Rain and dust must stay out of a robot's hip drives, which no body shell covers. The rear of each drive has a round opening, 48 mm across, in a flat metal face that is 1.4 mm thick on some drives and 10 mm on others; this piece closes it. Heads of M4 screws stand on the same face, and none comes nearer to the opening's centre than 40 mm. It may stand up to 8 mm out of the face. There is no load but splashes and the odd knock, and the lid has to come off for service. 300 are needed a year.

One lid has to suit both faces, so it may use only the first 1.4 mm of the opening. A ring of that depth, 47.4 mm across and 1.6 mm thick, centres it with 0.3 mm to spare all round. Only 0.1 mm all round would be too little for a painted print: the ring can come out 0.3 mm too wide, and paint adds about 0.1 mm, against 0.2 mm of play, so some lids would not go in. At 47.4 mm across, 0.2 mm of play is left at the worst.

Outside the opening a flange reaches 7 mm beyond the ring, to a radius of 30.7 mm. That is wide enough for a bead of sealant, which holds the lid and keeps water out, and it stays 9 mm clear of the nearest screw head. For service the bead is cut with a knife.

The top is 1.6 mm thick and stands 5 mm out of the face. A cone joins it to the flange's 1 mm edge, so there is no upright rim to hold dirt or catch on things. The lid is printed in PA12 and painted.

CAD program (CadQuery, mm):

```python
"""Window lid. Shuts the cap of a hip module that no shell covers."""

import cadquery as cq

CAP_END = 1.4
CAP_D = 96

# Radius of the opening in the cap, which the wires' loop from the plug to the tube needs.
window = max(CAP_D / 4, 18)

r = window - 0.3  # print and paint can add 0.2 to the ring's radius
lid = (
    cq.Workplane("XZ")
    .polyline([
        (0, 5), (0, 3.4), (r - 1.6, 3.4), (r - 1.6, -CAP_END), (r, -CAP_END),
        (r, 0), (r + 7, 0), (r + 7, 1), (r + 1, 5),
    ])
    .close()
    .revolve(360, (0, 0), (0, 1))
)

result = lid
```
